An autocollimator checks the angle of a turntable's vertical axis on a small mirror, and this part holds that mirror on the outside of the turning arm. The arm offers a machined upright flat, 38 mm across, with two M4 threads, 9.5 mm deep and 9 mm apart, one above the other, centred on it. The mirror is a 12.7 mm disc, 3 mm thick. It must face along the flat, square to the line through the two threads, with its centre 10 to 14 mm off the flat. A protective cover, 3 mm thick, will be screwed over it. The arm turns at up to 150 deg/s about 380 mm from its axis, so forces stay below 1 N. The laboratory is indoors, and 30 are needed a year.

The mirror must keep its angle, so the holder is one solid steel block, 17 × 30 × 27 mm, milled from bar and blackened against stray light. Its 17 × 30 mm foot has a diagonal of 34.5 mm and sits wholly on the 38 mm flat.

The mirror is glued into a 12.8 mm pocket, 3.4 mm deep. A depth of 3 mm, the mirror's own thickness, would leave no room for glue under the mirror or for glass that is a little thick: the mirror would stand up to 0.4 mm proud, and the cover would press on it and could shift its angle. The extra 0.4 mm takes 0.1 mm of glue, glass 0.2 mm over size and an error of 0.1 mm in the depth, and the cover can lie flat. Its centre is 12 mm off the arm.

Two M4 cap screws run through the block from its outer end. Their heads are sunk 10 mm, which leaves 17 mm of steel under them and suits a 25 mm screw. The pocket's floor stays 1.1 mm clear of these counterbores. Two M3 threads for the cover stand 11 mm to either side, outside the mirror and the screw heads.

The part in CadQuery (millimetres):

```python
"""Mirror block. Holds a mirror on which an autocollimator checks the turntable's vertical axis.

Z0 lies on the arm's flat and Z points away from the arm. On the turntable Y is up; the mirror faces -X.
"""

from math import radians, tan
import cadquery as cq

DRILL_POINT = 140
MIRROR_BLOCK = (17, 30, 27)
MIRROR_COVER_L = 25
MIRROR_AT = (-2.5, 0)
MIRROR_COVER_SCREWS = [(3.5, -11), (3.5, 11)]
MIRROR_D = 12.7
MIRROR_T = 3
MIRROR_ROOM = 0.4      # for glue, thick glass and an error in the pocket's depth, so that the cover never presses on the mirror
MIRROR_SCREWS = [(0, -4.5), (0, 4.5)]
PITCH = {2.5: 0.45, 3: 0.5, 4: 0.7, 5: 0.8, 6: 1, 8: 1.25, 10: 1.5}
CLEAR = {2.5: 2.9, 3: 3.4, 4: 4.5, 5: 5.5, 6: 6.6, 8: 9, 10: 11}
COUNTERBORE = {3: 6.5, 4: 8, 5: 9.5, 6: 11, 8: 14, 10: 18}


def tapped(m, depth):
    """The cutter of a blind tapped hole: the thread, the drilled hole below it and the drill's point."""
    r, deep = (m - PITCH[m]) / 2, depth + 3 * PITCH[m]
    tip = (0, -deep - r / tan(radians(DRILL_POINT / 2)))
    return (
        cq.Workplane("XZ")
        .polyline([(0, 0), (m / 2, 0), (m / 2, -depth), (r, -depth), (r, -deep), tip])
        .close()
        .revolve(360, (0, 0), (0, 1))
        .val()
    )


MIRROR_SEAT = cq.Plane((-MIRROR_BLOCK[0] / 2, 0, MIRROR_BLOCK[2] - MIRROR_COVER_L / 2), (0, 0, 1), (-1, 0, 0))

# block screws
part = (
    cq.Workplane("XY")
    .box(*MIRROR_BLOCK, centered=(True, True, False))
    .faces(">Z")
    .workplane()
    .pushPoints(MIRROR_SCREWS)
    .cboreHole(CLEAR[4], COUNTERBORE[4], 10)
)

# mirror
part = (
    part.copyWorkplane(cq.Workplane(MIRROR_SEAT))
    .pushPoints([MIRROR_AT])
    .hole(MIRROR_D + 0.1, MIRROR_T + MIRROR_ROOM)
)

# cover
cover_hole = tapped(3, 6.5)
cover_holes = (
    cq.Workplane(MIRROR_SEAT)
    .pushPoints(MIRROR_COVER_SCREWS)
    .eachpoint(lambda loc: cover_hole.moved(loc), useLocalCoordinates=True)
)

result = part.cut(cover_holes)
```
